Please design the wiping layer of a round mop that scrubs hard floors at 150 rpm under a cleaning robot, pressed down with about 3 N.

It hangs under a rigid disc 106 mm across. A loop-fabric backing, 128 mm across and 1 mm thick, will be sewn to its top and clings to the disc. The disc's hub, 24 mm across, stands 2.4 mm down through the middle and must never touch the floor. Water drips from above at 59 mm from the axis and has to land on the mop.

A second mop turns 140 mm away, centre to centre, and the charging dock's face is 70 mm behind the axis. The owner peels the mop off and washes it. Each robot has two, so we need 100,000 a year, besides spares.

The drip decides the diameter. It falls 59 mm from the axis, outside the rigid disc's 53 mm, so the pad must reach well past the disc. At 136 mm it overhangs by 15 mm all round, catches the water, and meets furniture with a soft edge. The same size leaves 4 mm to the neighbouring mop and 2 mm to the dock.

The pad is 3 mm thick. With the 1 mm backing, the disc rides 4 mm above the floor and the hub 1.6 mm, before the fabric compresses. The hole is 24.6 mm wide, so the hub centres the pad with 0.3 mm of play all round.

The piece is a flat ring of washable fabric, cut on a steel-rule die in one stroke. Its edge is left square. The rim stands 4 mm beyond the backing, so the seam stays away from the edge that rubs along obstacles.

The part in CadQuery (millimetres):

```python
"""Mop pad. Its edge is cut square and not bound."""

import cadquery as cq

PAD_D = 136
PAD_T = 4
PAD_HOLE = 24.6
BACKING_T = 1

thickness = PAD_T - BACKING_T

result = cq.Workplane("XY").circle(PAD_D / 2).circle(PAD_HOLE / 2).extrude(thickness)
```
